A 34.5 kg cabinet fan rests on a pair of cross rails, which are bolted with M10 bolts to a floor, a wall bracket or a ceiling trapeze and also take the weight of the fan unit inside, so that the thin floor panel doesn't have to. Along the rail, measured from the middle of the 525 mm wide cabinet, M6 studs of two rubber mounts come down through the floor at 75 mm left and 142 mm right, ending 17.1 mm below its underside and each carrying 43 N, and 4.8 mm tapping screws go up into the frame at 234.5 mm to each side, where the floor has dishes sunk 2 mm upward, narrowing from 13.2 to 9.2 mm. The anchor bolts must be reached from above with the cabinet closed, the void allows 650 mm of length and 78 of height, and 6,000 are needed a year.

Mount studs, frame screws and anchor bolts all meet in this rail, so the load of the fan unit goes past the floor panel straight to the building. It is a hat channel of 1.5 mm galvanised steel, turret punched and folded.

The hat is 40 mm wide and 20 mm high. Its height gives bending stiffness between the anchors and leaves 2.9 mm below the studs, so the nuts fit inside and the rail can stand flat on a floor.

At the frame screws the top has dishes that nest in the floor's. The screw then clamps rail, floor and bar together.

One foot is 14 mm wide, the other 30. At 580 mm the rail runs 27.5 mm past the cabinet at each end, where half the hat is cut away and the wide foot carries an 11 mm hole. The hole's centre is 14.5 mm clear of the cabinet's side, room for a socket from above.

CAD program (build123d, mm):

```python
"""Base rail. A hat channel whose seats nest in the floor panel's. Its wide side runs on beyond the cabinet and takes the anchor bolts."""

from build123d import *

THICK = 1.52
THICK_BEND = 1.6
THICK_FOLD = THICK_BEND + THICK
WIDTH = 525
SCREW_IN, SCREW_PITCH = 28, 352
SEAT = 9.2
SEAT_DEPTH = 2
SCREW_HOLE = 5.3
RAIL_W, RAIL_H, RAIL_L, RAIL_FOOT, RAIL_WIDE_FOOT = 40, 20, 580, 14, 30
ANCHOR_HOLE, ANCHOR_IN = 11, 13  # for M10 bolts into a plinth, bracket or trapeze
M6_HOLE = 6.6
AXIS_BACK = 212
MOUNT_XS = (-75, 142)
UP = (Align.CENTER, Align.CENTER, Align.MIN)
AXIS_Y = AXIS_BACK - WIDTH / 2
MOUNT_PITCH = SCREW_PITCH + 2 * AXIS_Y  # the front rail lies on the floor panel's front screws
RAIL_YS = [AXIS_Y + s * MOUNT_PITCH / 2 for s in (-1, 1)]
RAIL_SCREWS = [(s * (WIDTH / 2 - SCREW_IN), y) for y in RAIL_YS for s in (-1, 1)]


def face_line(legs, thickness, start=(0, 0), heading=0):
    """The underside of bent sheet. Each leg is a flat and a bend; a positive angle turns toward the metal."""
    at, way = Vector(start), Vector(1, 0).rotate(Axis.Z, heading)
    with BuildLine(mode=Mode.PRIVATE) as line:
        for flat, radius, angle in legs:
            if flat:
                at = Line(at, at + way * flat) @ 1
            if angle:
                bend = JernArc(at, way, radius + thickness * (angle > 0), angle)
                at, way = bend @ 1, bend % 1
    return line.wire()


def bent(legs, thickness, start=(0, 0), heading=0):
    """The section of bent sheet."""
    under = face_line(legs, thickness, start, heading)
    with BuildSketch(mode=Mode.PRIVATE) as section:
        with BuildLine():
            add(under)
            offset(amount=thickness, side=Side.LEFT)
        make_face()
    return section.sketch


def seated(sheet, thickness, seats, holes):
    """A sheet that lies on z = 0, with sunk screw seats and plain holes."""
    with BuildPart(mode=Mode.PRIVATE) as piece:
        add(sheet)
        with Locations(*[(x, y, thickness) for x, y in seats]):
            Cone(SEAT / 2 + SEAT_DEPTH, SEAT / 2, SEAT_DEPTH, align=UP)
        with Locations(*seats):
            Cone(SEAT / 2 + SEAT_DEPTH, SEAT / 2, SEAT_DEPTH, align=UP, mode=Mode.SUBTRACT)
        for d, places in [(SCREW_HOLE, seats), *holes]:
            with Locations(*places):
                Hole(d / 2)
    return piece.part


RAIL = [(RAIL_FOOT - THICK_BEND, THICK_BEND, 90), (RAIL_H - 2 * THICK_FOLD, THICK_BEND, -90), (RAIL_W - 2 * THICK_FOLD, THICK_BEND, -90),
        (RAIL_H - 2 * THICK_FOLD, THICK_BEND, 90), (RAIL_WIDE_FOOT - THICK_BEND, 0, 0)]
RAIL_SEATS, STUD_HOLES = [(x, 0) for x, y in RAIL_SCREWS[:2]], [(x, 0) for x in MOUNT_XS]
ANCHORS = [(s * (RAIL_L / 2 - ANCHOR_IN), RAIL_W / 2 + RAIL_WIDE_FOOT - ANCHOR_IN) for s in (-1, 1)]

with BuildPart() as rail:
    with BuildSketch(Plane.YZ):
        add(bent(RAIL, THICK, (-RAIL_W / 2 - RAIL_FOOT, THICK - RAIL_H)))
    extrude(amount=RAIL_L / 2, both=True)
    with GridLocations(RAIL_L, 0, 2, 1):
        Box(RAIL_L - WIDTH, RAIL_W, 2 * RAIL_H, align=(Align.CENTER, Align.MAX, Align.CENTER), mode=Mode.SUBTRACT)

result = seated(rail.part, THICK, RAIL_SEATS, [(M6_HOLE, STUD_HOLES), (ANCHOR_HOLE, ANCHORS)])
```
